- A robot's drive wheel and rear caster share a rocker. Two of these parts, one on each side of it, hold its pins above the base plate.
- Datum: y rearward from the wheel's axle, z up from the base plate's top.
- Foot: a steel web 5 mm thick, from y = 57 to 140, z = 0 to 5. Its side edge has a notch 20.6 long and 4.3 deep, centred at y = 98.5.
- Pins of 10 mm: rocker pivot at (95, 31), swing stop at (140, 31), damper at (114, 75). All must line up with the opposite side.
- Load at the pivot: 350 N at rest, 1,050 N in jolts, on the part beside the wheel. The tyre bears 57 mm outside the rocker's middle, which adds 200 N to that part's half share of 150 N at rest.
- Room: the rear caster's seat begins at y = 163, and a plate roofs the space at z = 103.
- Wet floors below.
- 4,000 a year.

Three parallel pins and a flat foot make this a plate part: 4 mm S235, laser-cut, welded to the web and zinc-plated. At the pivot a jolt gives 1,050 / (10 × 4) = 26 MPa of bearing pressure, so 4 mm is ample.

A tab 20 mm long drops into the web's notch and sets the part before welding. It ends 0.6 mm above the web's underside, so it can't hold the web off the base plate.

Welding pulls plates about, so the three 10 mm holes are reamed afterwards, in line with those opposite.

The outline wraps the holes. It rises from the foot to the damper's pin, where 6 mm of steel remain above the hole, and reaches back to y = 153 round the stop, 10 mm short of the caster's seat. Large corner radii join the edges.

CAD program (build123d, mm):

```python
"""Support cheek. Here z runs up from the floor, so the base plate's top lies at z = 105."""

import functools
import math
from build123d import *

CASTER_H = 100
ARM_T = 4
PIVOT = (95, 136)
STOP_R = 45
STOP_PIN = (PIVOT[0] + STOP_R, PIVOT[1])
SUPPORT_EYE = (114, 180)
SUPPORT_WEB = (57, 140)
TAB_L = 20
TAB_PLAY = 0.6
ARCH_Z = 118
EYE_LAND = 11
PIN_D = 10
PLATE_Z = CASTER_H
PLATE_T = 5
PLATE_TOP = PLATE_Z + PLATE_T


def slope(degrees):
    return math.tan(math.radians(degrees))


def profile(points, inset=0):
    """A polygon with round corners as a face, each edge moved inward by inset."""
    spots, corners, edges = [Vector(p[0], p[1]) for p in points], [], []
    for k, spot in enumerate(spots):
        come, go = (spot - spots[k - 1]).normalized(), (spots[(k + 1) % len(spots)] - spot).normalized()
        turn, mitre = math.atan2(come.cross(go).Z, come.dot(go)), Vector(-come.Y - go.Y, come.X + go.X).normalized()
        spot += mitre * (inset / math.cos(turn / 2))
        r = points[k][2] and max(points[k][2] - math.copysign(1, turn) * inset, 0.3)
        reach = r * abs(math.tan(turn / 2))
        corners.append((spot - come * reach, spot + mitre * math.copysign(r / math.cos(turn / 2) - r, turn), spot + go * reach))
    for k, (start, middle, end) in enumerate(corners):
        if (start - corners[k - 1][2]).length > 1e-6:
            edges.append(Edge.make_line(corners[k - 1][2], start))
        if points[k][2]:
            edges.append(Edge.make_three_point_arc(start, middle, end))
    return Face(Wire(edges))


def rod(d, at, way, length, draft=0):
    """A round bar, boss or hole from a point along a direction; with draft it narrows."""
    plane = Plane(origin=at, z_dir=way)
    return Solid.make_cone(d / 2, d / 2 - length * slope(draft), length, plane) if draft else Solid.make_cylinder(d / 2, length, plane)


def cross_hole(d, y, z):
    return rod(d, (-60, y, z), (1, 0, 0), 120)


def on_web(ys, z, t):
    """The edge with which a cheek stands on a web, t thick, that lies on z."""
    y0, y1, top = (sum(ys) - TAB_L) / 2, (sum(ys) + TAB_L) / 2, z + t
    return [(ys[0], top, 0), (y0, top, 0), (y0, z + TAB_PLAY, 0), (y1, z + TAB_PLAY, 0), (y1, top, 0), (ys[1], top, 0)]


@functools.cache
def make_support_cheek():
    (stop_y, stop_z), (eye_y, eye_z) = STOP_PIN, SUPPORT_EYE
    upper = [(stop_y + 13, stop_z - 6, 12), (stop_y + 13, stop_z + 8, 12), (eye_y + 8, eye_z + EYE_LAND, 10), (eye_y - 9, eye_z + EYE_LAND, 10), (SUPPORT_WEB[0], ARCH_Z + 6, 20)]
    with BuildPart() as part:
        extrude(Plane.YZ * profile(on_web(SUPPORT_WEB, PLATE_TOP, PLATE_T) + upper), ARM_T / 2, both=True)
        add([cross_hole(PIN_D, *at) for at in (PIVOT, STOP_PIN, SUPPORT_EYE)], mode=Mode.SUBTRACT)
    return part.part


result = make_support_cheek()
```
